Between neighbouring segments of a snake robot, a link joins one segment's two chassis plates to the joint shaft ahead. Taking x forward from the segment's own joint and z up from its lower plate's top, the 5 mm upper plate has its underside at z = 19 and ends at x = 59.8, 4 mm dowels pass both plates at (48, ±19), M4 screws come up at (58, ±14) and down at (48, ±29), a motor screw's hole reaches x = 40, and leads with plugs rise at (66.5, -29.5). At x = 102 it fits a 16 mm shaft seat under a gear whose face is at z = 10, held by four M3 on a 25 mm circle at 45, 140, 220 and 315°, above a bush flange that reaches z = 1 and behind a pinion whose teeth come within 18.2 mm of the shaft axis from z = 9 up; 13 mm rubber stops at (106, ±33) must meet it at 37° of swing, lifting bends it by 70 N m, and 20 are needed a year.

Lifting governs. The tongue fits between the bush flange and the gear, from z = 2 to z = 10, so it is 8 mm thick, and I make it 34 mm wide, so that its round end passes the pinion by 1.2 mm. Taking off the full width of two countersinks, 70,000 N mm / (20.4 x 8² / 6) = 320 MPa. That would yield 6061, so the link is milled from 7075-T6 bar, which yields near 500 MPa. Root fillets of 5.5 mm ease the step into the cross bar.

The bar's front face is flat and 23 mm from the shaft axis, where the rubber stops meet it at 37°. Behind it a ledge fills the space between the plates from x = 42, just clear of the motor screws, and the dowels carry the plates' in-plane forces into it. A 2 mm pad stands on the lower plate and lifts the tongue clear of the bush flange. The gear screws are sunk from below, because only 1 mm is free there.

The part in CadQuery (millimetres):

```python
"""Link. x is as in the brief, but z is up from the floor, 43 mm below the lower plate's top.
The wing plate is the lower plate, and the deck the upper one."""

import math
import cadquery as cq

PITCH = 102
HEIGHT = 162
LEAD_IN = 0.3
CLEARANCE = {3: 3.4, 4: 4.5}  # ISO 273 holes by thread
SINK_D = 6.8  # for ISO 10642 M3
PLATE, WING_Z, GAP = 5, 38, 19
WING_TOP = WING_Z + PLATE
DECK_Z = WING_TOP + GAP
DECK_TOP = DECK_Z + PLATE
BODY_W, FRONT_X = 80, 60  # the cross bar's width and its rear face
CORNER_R = 2
BAR_X = 79  # the cross bar's front face
LEDGE_X, LEDGE_W = 42, 66
PAD_X, PAD_W, PAD_H = 64, 48, 2  # stands on the wing plate
TONGUE_W, TONGUE_T, ROOT_R = 34, 8, 5.5  # in 7075, bears the 70 N m of a body lifted by one end
WAY_D, WAY_X, WAY_Y = 10, 66.5, -29.5  # the sensors' leads and plugs come up through the cross bar
LINK_Z = WING_TOP + PAD_H
TONGUE_TOP = LINK_Z + TONGUE_T
DOWEL_D = 4
DOWELS = [(48, 19), (48, -19)]
WING_SCREWS = [(58, 14), (58, -14)]
DECK_SCREWS = [(48, 29), (48, -29)]
LINK_THREAD, LINK_DRILL, TAP_DRILL = 11, 14, 3.3  # depths of the M4 threads and of their core holes
SEAT_D = 16
GEAR_PCD = 25
GEAR_ANGLES = (45, 140, 220, 315)  # uneven, so that the shaft goes on one way only
GEAR_SCREWS = [(GEAR_PCD / 2 * math.cos(math.radians(a)), GEAR_PCD / 2 * math.sin(math.radians(a))) for a in GEAR_ANGLES]


def both_sides(half):
    """The corners of an outline that is symmetric about x, from those of its left half."""
    return [*half, *[(x, -y) for x, y in reversed(half) if y]]


def round_edges(part, diameter):
    """The full circles of this diameter."""
    return part.edges("%CIRCLE").filter(lambda e: abs(e.Length() - math.pi * diameter) < 1e-3)


def from_above(x, z):
    return cq.Workplane(cq.Plane((x, 0, z), (1, 0, 0), (0, 0, 1)))


def from_below(x, z):
    return cq.Workplane(cq.Plane((x, 0, z), (1, 0, 0), (0, 0, -1)))


def link_body():
    """The link before its shaft seat and the gear screws' holes. Heights are from the floor."""
    half = [(PITCH, TONGUE_W / 2), (BAR_X, TONGUE_W / 2), (BAR_X, BODY_W / 2), (FRONT_X, BODY_W / 2), (FRONT_X, LEDGE_W / 2), (LEDGE_X, LEDGE_W / 2)]
    link = (
        from_above(0, LINK_Z)
        .polyline(both_sides(half))
        .threePointArc((PITCH + TONGUE_W / 2, 0), half[0])
        .close()
        .extrude(DECK_TOP - LINK_Z)
    )
    # the inner corners, at the tongue's root and at the ledge
    link = (
        link.edges("|Z")
        .filter(lambda e: FRONT_X - 1 < e.Center().x < BAR_X + 1 and abs(e.Center().y) < BODY_W / 2 - 1)
        .fillet(ROOT_R)
    )
    link = link.edges("|Z and (>Y or <Y)").fillet(1)
    link = link.edges("|Z and <X").fillet(CORNER_R)

    over_tongue = from_above(BAR_X, TONGUE_TOP).box(PITCH, BODY_W, HEIGHT, centered=(False, True, False))
    for_deck = from_above(FRONT_X - PITCH, DECK_Z).box(PITCH, BODY_W, HEIGHT, centered=(False, True, False))
    pad = from_above(LEDGE_X, WING_TOP).box(PAD_X - LEDGE_X, PAD_W, PAD_H, centered=(False, True, False))
    link = link.cut(over_tongue).cut(for_deck).union(pad)

    link = link.copyWorkplane(from_above(0, DECK_TOP)).pushPoints(DOWELS).hole(DOWEL_D)
    link = round_edges(link, DOWEL_D).chamfer(LEAD_IN)
    link = link.copyWorkplane(from_above(0, DECK_TOP)).pushPoints([(WAY_X, WAY_Y)]).hole(WAY_D)
    link = round_edges(link, WAY_D).chamfer(LEAD_IN)

    return (
        link.copyWorkplane(from_above(0, DECK_Z))
        .pushPoints(DECK_SCREWS)
        .cboreHole(TAP_DRILL, 4, LINK_THREAD, LINK_DRILL)
        .copyWorkplane(from_below(0, WING_TOP))
        .pushPoints(WING_SCREWS)
        .cboreHole(TAP_DRILL, 4, LINK_THREAD, LINK_DRILL)
    )


link = link_body().copyWorkplane(from_above(0, DECK_TOP)).pushPoints([(PITCH, 0)]).hole(SEAT_D)
link = round_edges(link, SEAT_D).edges(">Z").chamfer(LEAD_IN)
link = (
    link.copyWorkplane(from_below(PITCH, LINK_Z))
    .pushPoints(GEAR_SCREWS)
    .cskHole(CLEARANCE[3], SINK_D, 90)
)

result = link
```
